A robot's wrist has three places for a small belt pulley: on two motors, and on one reducer's input shaft. One part should serve all three. Measure from the shaft's shoulder towards its free end.

- Belt: 3GT, 6 mm wide, middle at 3.5 mm. 25 teeth are needed for the ratios.
- On the motors the belt's edge is guided at the shoulder side; on the reducer, at the free end.
- Shaft ends: 8 mm across, 6.5 mm long, with a 3 mm key standing 1.2 mm proud and an M3 thread in the end. The end washer is 12 mm across and 2 mm thick.
- The motors' shaft shoulder is 10 mm across. A fixed plate lies 2 mm behind it.
- At the reducer a cover lies 10 mm from the shoulder.
- 0.96 N m at peak, 5,050 rpm.
- 750 a year.

One part can guide the belt on either side if it can be turned round, so it has a flange at one end only. The bore decides whether that works. It is 8 mm across for 7 mm, then opens to 14 mm for the last 1 mm, under the flange.

On a motor the opening goes over the 10 mm shoulder, and the flange stands 1 mm clear of the plate. Turned round on the reducer, the same opening takes the 12 mm washer. The 7 mm of teeth lies at 0 to 7 mm both ways, with 0.5 mm of play beside the belt.

The bore is 0.5 mm longer than the shaft's end, so the screw clamps the pulley and not the shaft.

The key bears 0.96 / 0.004 = 240 N on about 1.2 × 6.5 mm, or 31 MPa, which is light for 6061-T6. The pulley is turned, toothed on the mill and tumbled.

CAD program (CadQuery, mm):

```python
"""Wrist pulley. z = 0 is the flange's outer face, and the teeth run from z = 1 to 8.

On a motor the shaft's shoulder is at z = 1 and its free end toward +z; on the reducer the shoulder is at z = 8 and the free end toward -z.
"""

import math
import cadquery as cq

EDGE = 0.3
KEYWAY_DEPTH = 1.4
SMALL_WASHER = (12, 2)
pitch, teeth, bore, flange, width, key = 3, 25, 8, 1, 7, 3
line, depth, root, tip = 0.38, 1.2, 0.85, 0.25  # 3GT
FLANK = 7

pitch_radius = pitch * teeth / (2 * math.pi)
tip_radius = round(pitch_radius - line, 2)
flange_d = round(2 * tip_radius + 0.7 * pitch)
pulley_length = flange + width


def polar(radius, angle):
    return (radius * math.cos(math.radians(angle)), radius * math.sin(math.radians(angle)))


def groove_side():
    """The +u side of the groove on the v axis: both ends of the flank, the middle of the tip's rounding, and its end."""
    out, up = cq.Vector(*polar(1, -FLANK)), cq.Vector(*polar(1, 90 - FLANK))
    foot = cq.Vector(0, tip_radius - depth + root) + out * root
    beside = foot + out * tip
    flank = up * (math.sqrt((tip_radius - tip) ** 2 - beside.dot(out) ** 2) - beside.dot(up))
    top, centre = foot + flank, beside + flank
    edge = centre.normalized() * tip_radius
    middle = centre + (top + edge - centre * 2).normalized() * tip
    return [(spot.x, spot.y) for spot in (foot, top, middle, edge)]


def pulley_groove():
    foot, top, middle, edge = groove_side()
    return (
        cq.Workplane("XY", origin=(0, 0, flange))
        .moveTo(*top)
        .threePointArc(middle, edge)
        .lineTo(0, edge[1] + pitch)
        .lineTo(-edge[0], edge[1])
        .threePointArc((-middle[0], middle[1]), (-top[0], top[1]))
        .lineTo(-foot[0], foot[1])
        .threePointArc((0, tip_radius - depth), foot)
        .close()
        .extrude(width)
    )


rim, recess, r = flange_d / 2, SMALL_WASHER[0] / 2 + 1, bore / 2

# the flange's inner face is milled with the teeth, and tumbling breaks its edge
wheel = (
    cq.Workplane("XZ")
    .polyline([
        (recess + EDGE, 0),
        (rim - EDGE, 0),
        (rim, EDGE),
        (rim, flange),
        (tip_radius, flange),
        (tip_radius, pulley_length - EDGE),
        (tip_radius - EDGE, pulley_length),
        (r + EDGE, pulley_length),
        (r, pulley_length - EDGE),
        (r, flange + EDGE),
        (r + EDGE, flange),
        (recess, flange),
        (recess, EDGE),
    ])
    .close()
    .revolve(360, (0, 0, 0), (0, 1, 0))
)

groove = pulley_groove()
for k in range(teeth):
    wheel = wheel.cut(groove.rotate((0, 0, 0), (0, 0, 1), 360 * k / teeth))

# in a hub, toward +v
keyway = cq.Workplane("XY").box(key, r + KEYWAY_DEPTH, pulley_length, centered=(True, False, False))

result = wheel.cut(keyway)
```
